- Joins the fixed end of a welded bellows to a vacuum flange, and houses the bushing that guides the rod.
- All positions run from the ring's chamber-side face.
- Flange: 8 mm hole, 2.2 mm deep from the datum, then a 13 mm cavity. The joint is welded from the chamber side.
- Bellows: end ring 12 mm outside, 10.4 inside, 0.3 thick, meets this part at 5.2 mm and is edge welded.
- Bushing: 5.97 mm outside, from 1.2 to 4.7 mm, put in from the chamber side after welding. Its vent flutes reach 2.3 mm from the axis and must stay open.
- Bought snap ring for a 6 mm bore: 0.3 mm thick, 6.3 outside.
- Rod: 3.94 mm, slides through.
- Corrosive gas, vacuum; helium leak under 1e-9 atm cm³/s.
- 1,500 pieces a year.

Both joints are vacuum welds in process gas, so the ring is 316 stainless. It is turned in one chucking, which keeps bushing seat, nose and weld lip coaxial.

The 7.97 mm nose pilots in the flange, and the 12 mm shoulder sets its depth.

The bellows' end ring is only 0.3 mm thick. A solid 12 mm body would draw the heat away from it, so a groove 0.9 mm wide, down to 10 mm, leaves a lip 0.4 mm thick. The two edges then melt together.

The 6 mm bore takes the bushing after welding, so no plastic sees the heat. A shoulder 0.5 mm thick stops it at the bellows end. Its 5 mm opening lies outside the flutes and leaves them free. A groove 0.5 mm wide and 6.3 across, 0.8 mm from the front, holds the snap ring.

The model, in CadQuery:

```python
"""Bellows ring."""

import cadquery as cq

BREAK = 0.2  # chamfers on small pieces
SLIP = 0.03  # clearance of a pilot, off the shaft
FLANGE_WALL = 2.5
WELD_RECESS = 0.3
RING_NOSE_D, RING_BORE, RING_L, RING_SHOULDER_BORE, RING_SHOULDER_T = 8, 6, 5.2, 5, 0.5
LIP_T, LIP_RELIEF_W, LIP_RELIEF_D = 0.4, 0.9, 10  # weld lips
KEEPER_OD = 6.3
KEEPER_GROOVE_W = 0.5
KEEPER_EDGE = 0.8
BELLOWS_OD = 12


def stepped(start, *steps):
    """A stepped shaft or bore about Z from z = start; each step is (diameter, z at its end)."""
    corners = [(0, start)]
    for d, z in steps:
        corners += [(d / 2, corners[-1][1]), (d / 2, z)]
    corners.append((0, corners[-1][1]))
    return cq.Workplane("XZ").polyline(corners).close().revolve(360, (0, 0, 0), (0, 1, 0))


nose_d, shoulder = RING_NOSE_D - SLIP, FLANGE_WALL - WELD_RECESS
body = stepped(0, (nose_d, shoulder), (BELLOWS_OD, RING_L - LIP_T - LIP_RELIEF_W), (LIP_RELIEF_D, RING_L - LIP_T), (BELLOWS_OD, RING_L))
bore = stepped(0, (RING_BORE, KEEPER_EDGE), (KEEPER_OD, KEEPER_EDGE + KEEPER_GROOVE_W), (RING_BORE, RING_L - RING_SHOULDER_T), (RING_SHOULDER_BORE, RING_L))

result = body.cut(bore).faces("<Z").edges().chamfer(BREAK)
```
